- Passes under the arch of a riding boot and stops the arms of a spur from rising.
- Each end is held by a ring of 3.5 mm round wire, 16.5 mm inside, already soldered shut. The strap must swing on it.
- Length along the strap between the points where it bears on the two rings: about 120 mm.
- Pull: 150 N at each end.
- Trodden on, wet and muddy; it should be quiet and must not scratch the boot.
- Fitted last, after all hot and wet work; its ends are closed by hand with 0.8 mm thread in a row 15 mm long.
- 200 a year.

Under a boot, metal would rattle and scratch, so this piece is leather: one blank cut from 2.5 mm hide, then bowed and folded damp over a form.

Each end goes through its ring and back on itself, so there is no cut hole to tear. The fold has an inside radius of 2.5 mm, which swings easily on the 3.5 mm wire. The strap narrows to 15 mm there and nearly fills the 16.5 mm ring, so it cannot wander. Over 15 × 2.5 mm, 150 N is 4 MPa, where such leather bears 15 MPa or more.

Past the fold the leather closes down onto the strap and lies flat for 8 mm. It is over 18 mm wide at the seam, enough for a 15 mm row of stitches, and its tip is rounded off so that no corner lifts. In the middle the strap swells to 36 mm, to spread the pull under the arch.

The model, in CadQuery:

```python
"""Strap."""

from math import cos, pi, radians, sin
import cadquery as cq

HEEL_R, SPLAY = 43, radians(7)  # the arms spread forward
BARREL_OUT = 0.7
RING_HOLE_AT = 60
STRAP_T, FOLD_R, FOLD_CLOSE, TAB_R, LAP = 2.5, 3.75, 33, 4, 8
RING_HEADING, RING_REACH, FOLD_AT, LAP_GAP = 35, 9.4, 7.3, 0.1
STRAP_W, STRAP_END_W, FOLD_W, FOLD_TAPER_L, TAB_TAPER = 36, 19, 15, 14, 11
NEAR_ARM = cq.Plane(
    origin=(HEEL_R * (1 - sin(SPLAY)), -HEEL_R * cos(SPLAY), 0),
    xDir=(cos(SPLAY), -sin(SPLAY), 0),
    normal=(-sin(SPLAY), -cos(SPLAY), 0),
)
RING_HOLE = NEAR_ARM.toWorldCoords((RING_HOLE_AT, 0, BARREL_OUT))
RING_Y = RING_HOLE.y + RING_REACH * sin(radians(RING_HEADING))


def direction(heading):
    """Unit vector in the XY plane at a heading in degrees."""
    return cq.Vector(cos(radians(heading)), sin(radians(heading)), 0)


def centre_line(steps, start, heading):
    """The edges of a run of straights and bends in the XY plane."""
    at, edges = start, []
    for step in steps:
        if isinstance(step, tuple):
            angle, radius = step
            chord = 2 * radius * sin(radians(abs(angle) / 2))
            end = at + direction(heading + angle / 2) * chord
            edges.append(cq.Edge.makeTangentArc(at, direction(heading), end))
            heading += angle
        else:
            end = at + direction(heading) * step
            edges.append(cq.Edge.makeLine(at, end))
        at = end
    return edges


def strap_run():
    """From the tab of the near end, round its fold, along the bow and back round the far fold."""
    close, heading = radians(FOLD_CLOSE), radians(RING_HEADING)
    drop = FOLD_R * (1 + cos(close)) - STRAP_T - LAP_GAP - TAB_R * (1 - cos(close))
    slant = drop / sin(close)
    straight = (FOLD_R + TAB_R) * sin(close) + slant * cos(close) + LAP
    along, inward = direction(RING_HEADING), direction(RING_HEADING + 90)
    bow = cq.Vector(0, RING_Y, 0) + along * (FOLD_AT + straight) - inward * FOLD_R
    end = [LAP, (-FOLD_CLOSE, TAB_R), slant, (180 + FOLD_CLOSE, FOLD_R), straight]
    steps = [*end, (180 - 2 * RING_HEADING, -bow.y / cos(heading)), *end[::-1]]
    return steps, bow + inward * (STRAP_T + LAP_GAP), 180 + RING_HEADING


def strap_width(s):
    """Width of the blank at s from its middle: a belly, ends that taper to fill the rings, and round tabs."""
    lengths = [e.Length() for e in STRAP_LINE]
    belly, fold, tip = lengths[5] / 2 + LAP, lengths[5] / 2 + lengths[4] + pi * FOLD_R / 2, sum(lengths) / 2

    def swell(x, reach):
        return (1 + cos(pi * min(abs(x) / reach, 1))) / 2

    return (STRAP_END_W + (STRAP_W - STRAP_END_W) * swell((s / belly) ** 2, 1) - (STRAP_END_W - FOLD_W) * swell(abs(s) - fold, FOLD_TAPER_L)
            - TAB_TAPER * max(1 - (tip - abs(s)) / LAP, 0) ** 3)


STRAP_LINE = centre_line(*strap_run())

segments = []
s = -sum(e.Length() for e in STRAP_LINE) / 2
for edge in STRAP_LINE:
    cuts = 4 + int(edge.Length() / 8)
    sections = []
    for t in (k / cuts for k in range(cuts + 1)):
        plane = cq.Plane(edge.positionAt(t), (0, 0, 1), edge.tangentAt(t))
        sections.append(cq.Workplane(plane).rect(strap_width(s + t * edge.Length()), STRAP_T).val())
    segments.append(cq.Solid.makeLoft(sections))
    s += edge.Length()

strap = cq.Workplane(obj=segments[0])
for segment in segments[1:]:
    strap = strap.union(cq.Workplane(obj=segment))

result = strap
```
